We need the sheets that make up the rotor core of a permanent-magnet motor. A core is 34 mm long, and we build 30,000 a year.

The core is pressed on a knurled shaft seat of 14.04 mm. Outside, it carries two rows of eight magnets, each 8 mm wide, with an inner face of 11.82 mm radius, bonded on. Adjacent magnets leave 1.1 mm between them at the foot, and something must place them evenly while the adhesive sets. The rear row has to stand 7.5 degrees round from the front row, to calm the cogging. I want one kind of sheet for both rows.

The flux in the core is steady. Peak torque is 2.5 N m over the whole core, and the speed is 6,000 rpm. The core sits inside the sealed motor.

Steady flux causes hardly any eddy currents, so thin electrical steel would be wasted here. Plain DC01, 1 mm thick, carries the flux and stamps cleanly in a progressive die, which a million sheets a year easily repay.

The rim is 23.6 mm across, which leaves 0.02 mm for adhesive under each magnet. Eight ribs, 1 mm wide and 0.4 mm high, stand in the gaps between magnets and place them. They are cut in the same stroke as the rim, so they add no operation.

Two 1.6 mm holes take the pins of a stacking fixture. They stand 3.75 degrees off a pole. A sheet that is turned over and put on the same pins therefore has its poles 7.5 degrees round, and one die serves both rows. On an 18.8 mm circle the holes leave 1.6 mm of steel toward the bore and the same toward the rim.

The 14 mm bore is 0.04 mm smaller than the knurl and grips it.

The model, in CadQuery:

```python
"""Rotor lamination. Stacked on two pins of a fixture. Their holes stand half the skew off a pole, so that turning the rear row's sheets over gives the skew."""

from math import cos, radians, sin
import cadquery as cq

CORE_D, CORE_BORE, POLES, SKEW, CORE_RIB = 23.6, 14, 8, 7.5, (1, 0.4)
STACKING_HOLE, STACKING_CIRCLE = 1.6, 18.8
CORE_SHEET = 1  # the rotor's flux is steady, so that its sheets may be thick


def polar(r, angle):
    return r * cos(radians(angle)), r * sin(radians(angle))


def around(d, first, count):
    return [polar(d / 2, first + 360 * k / count) for k in range(count)]


STACKING_HOLES = around(STACKING_CIRCLE, SKEW / 2, 2)

wide, high = CORE_RIB
ribs = (
    cq.Workplane("XY")
    .polarArray(CORE_D / 2, 180 / POLES, 360, POLES)
    .rect(2 * high, wide)
    .extrude(CORE_SHEET)
    .edges("|Z")
    .fillet(0.25)
)
sheet = (
    cq.Workplane("XY")
    .circle(CORE_D / 2)
    .circle(CORE_BORE / 2)
    .pushPoints(STACKING_HOLES)
    .circle(STACKING_HOLE / 2)
    .extrude(CORE_SHEET)
    .union(ribs)
)

result = sheet
```
